Close the left end of a withdrawable 12 kV breaker's welded housing and carry its main shaft there; 1,500 a year. Places are y/z, rearward from the cabinet's lock tongues and up from the floor: a folded back plate and floor pan, reaching 10 mm past the wall's inner face, enclose it with inside corners at −11.5/56, 146/488, 146/275, 197/116, 377/116 and 377/56, and a cover closes the front at y −15.5. It takes a 47 mm bearing, fitted from outside into a 60 mm boss (122/176, 2 kN, 10 mm inboard), the opening spring's M8 post on a welded 25 mm boss (85/367, 670 N, 20 mm inboard), a 16 mm pivot passed in from outside (216/86), a trolley's hook in a 36 mm hole (120.5/456, half of 110 kg), and screws for a ramp (M8, 265/105 and 335/105), a side strip (M6, 65/115 and 65/418) and a board bracket (M4, 20/278 and 20/456).

The back plate and floor pan already bring the folds, so this wall can be a flat S235 plate, cut by laser. At 4 mm thick it leaves 6 mm of its neighbours standing out beyond it, room for a fillet weld.

The bearing's 2 kN, spread over the boss's width, gives 2,000 / (60 × 4) = 8 MPa. It acts 12 mm from the plate's middle, so it also bends the plate: 24 N m, half on each side of the boss, gives 12,000 / (60 × 4² / 6) = 75 MPa. The opening spring's 670 N, 22 mm from the middle, puts 14.7 N m on the post's boss: 7,370 / (25 × 4² / 6) = 111 MPa. S235 yields at 235 MPa, so 4 mm holds both. The hole in front of the boss is 47.2 mm, so the bearing passes through it. The pivot has a hole of 17 mm, and the post's screw one of 9 mm.

Lifting puts 540 N on each side. Above the hook 14 mm of plate remains: 540 / (2 × 14 × 4) = 5 MPa in shear.

The plate holds nearly six turns of an M4 thread, so the bracket's holes are tapped directly. It would hold only four turns of M6 and three of M8, so those holes are drilled 8.7 and 10.5 mm for clinch nuts.

The model, in build123d:

```python
"""Left side wall. Its x is the brief's y and its y the brief's z; its z runs inward from the wall's outer face."""

import math
from build123d import *

def polar(centre, radius, angle):
    return centre[0] + radius * math.cos(math.radians(angle)), centre[1] + radius * math.sin(math.radians(angle))


def heading(a, b):
    return math.degrees(math.atan2(b[1] - a[1], b[0] - a[0]))


SHEET, BEND_R = 4, 4
FRONT_Y, BACK_Y, SHELF_Y, REAR_Y = -15.5, 150, 200, 381
FLOOR_Z, LIP_Z, SEAM_Z, SHELF_Z, KINK_Z, TOP_Z = 52, 76, 86, 120, 276, 492
EDGE_Y = FRONT_Y + 1.5  # clear of the front cover's bends
BACK_LINE = [(EDGE_Y, TOP_Z), (BACK_Y, TOP_Z), (BACK_Y, KINK_Z), (SHELF_Y, SHELF_Z), (REAR_Y, SHELF_Z), (REAR_Y, SEAM_Z)]
FLOOR_LINE = [(REAR_Y, SEAM_Z), (REAR_Y, FLOOR_Z), (FRONT_Y, FLOOR_Z), (FRONT_Y, LIP_Z)]
LIFT_HOLE, LIFT_HOLE_D, PIVOT_HOLE = (120.5, 456), 36, 17
SPARE_HOLES = [((100, 235.5), 5), ((20, 261), 5), ((20, 210), 5), ((27, 200), 10)]
CAP_HOLE = 47.2
SHAFT_PORT = 32
STRIP_WALL_SCREWS = [(65, 115), (65, 418)]
RAMP_BOLT_Y = (265, 335)
RAMP_BOLT_Z = 105
MAIN, ROCKER = (122, 176), (216, 86)
OPENING_ANCHOR = (85, 367)
CHARGE = (66, 360)
BRACKET_SCREWS = [(20, 278), (20, 456)]
CLINCH_HOLE = {6: 8.7, 8: 10.5}


def outline(points):
    """A face through corners (u, v), or (u, v, radius) where the corner is round."""
    if sum(a[0] * b[1] - b[0] * a[1] for a, b in zip(points, points[1:] + points[:1])) < 0:
        points = points[::-1]
    corners = []
    for before, here, after in zip(points[-1:] + points[:-1], points, points[1:] + points[:1]):
        p = Vector(here[:2])
        if len(here) == 2:
            corners.append([p])
            continue
        u, v = (Vector(before[:2]) - p).normalized(), (Vector(after[:2]) - p).normalized()
        half, r = math.acos(u.dot(v)) / 2, here[2]
        corners.append([p + u * (r / math.tan(half)), p + (u + v).normalized() * (r / math.sin(half) - r), p + v * (r / math.tan(half))])
    edges = []
    for corner, following in zip(corners, corners[1:] + corners[:1]):
        if len(corner) == 3:
            edges.append(Edge.make_three_point_arc(*corner))
        if (following[0] - corner[-1]).length > 1e-6:
            edges.append(Edge.make_line(corner[-1], following[0]))
    return Face(Wire(edges))


def sheet_faces(line, t, r):
    """Both faces of a bent sheet of thickness t that lies on the right of the line, with inside radius r."""
    ways = [heading(a, b) for a, b in zip(line, line[1:])]
    near, far = [line[0]], [polar(line[0], t, ways[0] - 90)]
    for p, a, b in zip(line[1:], ways, ways[1:]):
        bend = (b - a + 180) % 360 - 180
        near.append((*p, r if bend > 0 else r + t))
        far.append((*polar(p, t / math.cos(math.radians(bend / 2)), a + bend / 2 - 90), r + t if bend > 0 else r))
    return near + [line[-1]], far + [polar(line[-1], t, ways[-1] - 90)]


def holes(d, *places):
    """Round holes in the open sketch."""
    with Locations(*places):
        Circle(d / 2, mode=Mode.SUBTRACT)


def inside_corners():
    """The inside of the back plate, from the top front edge to the seam."""
    return sheet_faces(BACK_LINE, SHEET, BEND_R)[1]


side = -1

floor = sheet_faces(FLOOR_LINE, SHEET, BEND_R)[1]
with BuildPart() as wall:
    with BuildSketch():
        add(outline(inside_corners()[:-1] + floor[1:] + [(EDGE_Y, LIP_Z)]))
        holes(LIFT_HOLE_D, LIFT_HOLE)
        holes(CAP_HOLE, MAIN)
        holes(PIVOT_HOLE, ROCKER)
        holes(CLINCH_HOLE[8], *[(y, RAMP_BOLT_Z) for y in RAMP_BOLT_Y])
        holes(CLINCH_HOLE[6], *STRIP_WALL_SCREWS)
        holes(4, *BRACKET_SCREWS)
        for place, d in SPARE_HOLES:
            holes(d, place)
        if side < 0:
            holes(9, OPENING_ANCHOR)
        else:
            holes(SHAFT_PORT, CHARGE)  # in the right wall only: way in for the charging shaft
    extrude(amount=SHEET)

result = wall.part
```
